One telescopic fork stage needs two side bars. Heights are from the roller axes; v runs inward from the outer neighbour's face; x from mid-length (mm).

- The outer neighbour carries 16 diameter rollers at x −240, 0 and 240, filling v 1 to 9.75. This bar runs on them, moving ±235 (shock absorbers from 238, steel stops at 250).
- The inner neighbour's face is at v 22. It needs the same rollers from this bar, on M6 studs 9.5 long.
- On top, at height 21: a rack with M4 screws at x ±75 and ±225, v 13, and an idler gear's M6 screw at x 0, v 11.
- Below: a 3 thick plate ties both bars; it must stay above −20.

The deck is 510 wide. The worst roller load is 330 N, with 37 Nm of bending. Dry indoor use, all day. 1,200 a year.

The section is constant and has a groove along it, so it is an extrusion, sawn to 510 mm and drilled in a jig.

It is 18 mm wide, which leaves 2 mm to each neighbour, and 35 mm high. The groove is 8 mm deep and 16.3 mm high, 0.3 mm more than the roller. That leaves a 10 mm wall, which the 9.5 mm studs of the next rollers just fit.

Bending is mild: 37 Nm on about 2,700 mm³, at the holes in mid-length, is 14 MPa. Rolling contact decides the material. 330 N on some 7 mm of a hard 16 mm roller presses with about 330 MPa, so I use 7075 and hard-anodise the track.

Both bars are alike and have the holes for rack and idler, so either fits either side. Screws and two dowels from below hold the tie plate.

CAD program (build123d, mm):

```python
"""Middle bar, drawn at its place in the fork: the roller axes lie at z = 333, and v = 91 - y; x is from mid-length."""

import math
from collections import namedtuple
from build123d import *

STAGE_STROKE = 235
STAGE_END = STAGE_STROKE + 3
DOWEL_D = 3
DECK_Z, DECK_T = 299, 5
DECK_FLOOR = DECK_Z + DECK_T
FORK_LONG, BAR_WIDE, BAR_Y, BAR_TOP = 510, 18, (120, 100, 80, 60), 354  # the fixed bars, then the three stages
BAR_BOTTOM, TIE_T = (DECK_FLOOR, 313, 319, 321), {1: 4, 2: 3}
ROLLER_Z = 333
ROLLER_D = 16
GROOVE = 8
GROOVE_PLAY = 0.3
BAR_ROLLERS, FIXED_ROLLERS = (-240, 0, 240), (-244, 0, 244)
ABSORBER_STROKE = 12.5
ABSORBER_BLOCK, ABSORBER_XY, STRIKER_LONG, STRIKER_BAR, STRIKER_TOP = (50, 35, 30), (76, 26), 40, 30, 355
TRAY_Z = 366
TRAY_TOP = 370
RACK_HIGH = 8
RACK_SCREW_Y = -7
RACK_SCREW_X = (-225, -75, 75, 225)
Gear = namedtuple("Gear", "module teeth wide bore key")
FORK_IDLER = Gear(1.5, 20, 6.8, 12, 0)


def radius(gear):
    return gear.module * gear.teeth / 2


PITCH = {3: 0.5, 4: 0.7, 5: 0.8, 6: 1, 8: 1.25, 10: 1.5}
STANDARD = {"Cap screw": "ISO4762", "Button screw": "ISO7380", "Sunk screw": "ISO10642"}
CAP, BUTTON, SUNK = STANDARD
X, Y, Z = Vector(1, 0, 0), Vector(0, 1, 0), Vector(0, 0, 1)
CUT = Mode.SUBTRACT


def facing(way, at=(0, 0, 0), x=None):
    """The place at `at` whose Z looks along `way`."""
    return Plane(at, x or (Y if abs(way.X) > 0.9 else X), way).location


class Screws(namedtuple("Screws", "kind d length grip seats")):
    """A set of like screws. grip: what they clamp; seats: where their heads bear."""

    def on(self, *places):
        return self._replace(seats=[place * seat for place in places for seat in self.seats])


def screws(kind, d, length, grip, way, points):
    return Screws(kind, d, length, grip, [facing(way, point) for point in points])


def studs(d, length, way, points):
    """The threaded ends of spacers, buffers and rollers."""
    return screws(None, d, length, 0, way, points)


def dowels(grip, way, points):
    """Driven in flush, through what the screws beside them clamp. Their holes are reamed through both pieces at once."""
    return screws("Dowel", DOWEL_D, 20 if grip > 5 else 10, grip, way, points)


def pair(*values):
    return [side * value for value in values for side in (-1, 1)]


ABSORBER_BLOCK_AT = Pos(*ABSORBER_XY, BAR_BOTTOM[2])
ABSORBER_AT = facing(-X, (-0.5, 0, ABSORBER_BLOCK[2] / 2))  # in its block
STRIKER_X = (ABSORBER_BLOCK_AT * ABSORBER_AT).position.X - ABSORBER_STROKE - STAGE_END - STRIKER_LONG / 2
STRIKER_Y = BAR_Y[3] - BAR_WIDE / 2 - 5  # the inner bar's web
RACKS_AT = [facing(Z, (0, y + way * (BAR_Y[0] - BAR_Y[1] - radius(FORK_IDLER)), BAR_TOP), X * way) for y, way in zip(BAR_Y, (-1, -1, 1, 1))]
RACK_SCREWS = screws(SUNK, 4, 14, RACK_HIGH, Z, [(x, RACK_SCREW_Y, RACK_HIGH) for x in RACK_SCREW_X])
TIE_SCREWS = {k: screws(BUTTON, 4, 2 * t + 2, t, -Z, [(x, BAR_Y[k] - 4, BAR_BOTTOM[k] - t) for x in pair(70, 205)]) for k, t in TIE_T.items()}
TIE_DOWELS = {k: dowels(t, -Z, [(x, BAR_Y[k] - 4, BAR_BOTTOM[k] - t) for x in pair(190)]) for k, t in TIE_T.items()}
TRAY_SCREWS = screws(SUNK, 4, 10, TRAY_TOP - TRAY_Z, Z, [(x, 41, TRAY_TOP) for x in pair(70, 205)])
TRAY_DOWELS = dowels(TRAY_TOP - TRAY_Z, Z, [(x, 41, TRAY_TOP) for x in pair(190)])
IDLER_SCREW = studs(6, 8, Z, [(0, 0, 0)])
STRIKER_SCREWS = screws(CAP, 5, 40, STRIKER_BAR, -Y, [(STRIKER_X + x, STRIKER_Y - STRIKER_BAR, STRIKER_TOP - 6.5) for x in (-12, 0, 12)])
FORK_STUDS = [studs(6, 9.5, -Y, [(x, y - BAR_WIDE / 2, ROLLER_Z) for x in row]) for y, row in zip(BAR_Y, (FIXED_ROLLERS, BAR_ROLLERS, BAR_ROLLERS))]


def outline(corners, grow=0):
    """A flat face through corners (u, v) or (u, v, radius), grown all round by `grow`."""
    points = [Vector(*c[:2]) for c in corners]
    sense = math.copysign(1, sum(p.cross(q).Z for p, q in zip(points, points[1:] + points[:1])))
    runs = []
    for k, corner in enumerate(corners):
        back, on = ((points[(k + step) % len(points)] - points[k]).normalized() for step in (-1, 1))
        half, middle = math.acos(back.dot(on)) / 2, (back + on).normalized()
        out = grow * math.copysign(1, on.cross(back).Z * sense)
        tip = points[k] - middle * (out / math.sin(half))
        r = max(corner[2] + out, 0.3) if len(corner) > 2 else 0
        runs.append((tip + back * (r / math.tan(half)), tip + middle * (r / math.sin(half) - r), tip + on * (r / math.tan(half))))
    edges = []
    for run, after in zip(runs, runs[1:] + runs[:1]):
        if (run[0] - run[2]).length > 1e-6:
            edges.append(Edge.make_three_point_arc(*run))
        if (run[2] - after[0]).length > 1e-6:
            edges.append(Edge.make_line(run[2], after[0]))
    return Face(Wire(edges))


def plane(axis, at):
    """Sketches lie in (y, z) across X, in (x, z) across Y and in (x, y) across Z."""
    return Plane(axis * at, Y if axis == X else X, -Y if axis == Y else axis)


def pad(shape, axis, start, end, mode=Mode.ADD):
    """Extrudes a sketch, or a list of corners, along an axis."""
    face = outline(shape) if isinstance(shape, list) else shape
    extrude(plane(axis, start) * face, amount=end - start, dir=axis, mode=mode)


def stepped(*steps):
    """Corners (r, z) of a solid round piece, from steps (diameter, from, to)."""
    return [(0, steps[0][1]), *((d / 2, z) for d, *ends in steps for z in ends), (0, steps[-1][2])]


def bore_all(profile, places):
    tool = Solid.revolve(Plane.XZ * outline(profile), 360, Axis.Z)
    add([tool.moved(place) for place in places], mode=CUT)


def tap(these, through=0):
    """Tapped holes: through a wall, or blind with the tap drill running on under the thread."""
    pitch, top = PITCH[these.d], -these.grip
    if through:
        bore_all(stepped((these.d, top - through, top)), these.seats)
    else:
        end = -these.length - 1.5 * pitch
        bore_all(stepped((these.d - pitch, end - 2 * pitch, end), (these.d, end, top)), these.seats)


def ream(these):
    """Dowel holes, with room under the pin."""
    bore_all(stepped((these.d, -these.length - 1, 0)), these.seats)


def bar_section(stage):
    """Extruded side bar of a stage, with the track for the rollers of the stage before it."""
    inner, outer, low = BAR_Y[stage] - BAR_WIDE / 2, BAR_Y[stage] + BAR_WIDE / 2, BAR_BOTTOM[stage]
    below, above = (ROLLER_Z + half for half in pair((ROLLER_D + GROOVE_PLAY) / 2))
    track = [(outer, low), (outer, below), (outer - GROOVE, below), (outer - GROOVE, above), (outer, above), (outer, BAR_TOP)]
    if stage < 3:
        return [*track, (inner, BAR_TOP), (inner, low)]
    return [*track, (inner, BAR_TOP), (inner, TRAY_Z), (inner - 15, TRAY_Z), (inner - 15, TRAY_Z - 7), (STRIKER_Y, TRAY_Z - 7), (STRIKER_Y, above + 1), (inner + 5, above - 4), (inner + 5, low)]


IDLER_AT = {stage: Pos(0, BAR_Y[stage], BAR_TOP) for stage in (1, 2)}
stage = 2

with BuildPart() as part:
    pad(bar_section(stage), X, -FORK_LONG / 2, FORK_LONG / 2)
    tap(RACK_SCREWS.on(RACKS_AT[stage]))
    if stage < 3:
        tap(FORK_STUDS[stage], BAR_WIDE - GROOVE)
        tap(TIE_SCREWS[stage])
        ream(TIE_DOWELS[stage])
        tap(IDLER_SCREW.on(IDLER_AT[stage]))
    else:
        tap(TRAY_SCREWS, 7)
        tap(STRIKER_SCREWS)
        ream(TRAY_DOWELS)

result = part.part
```
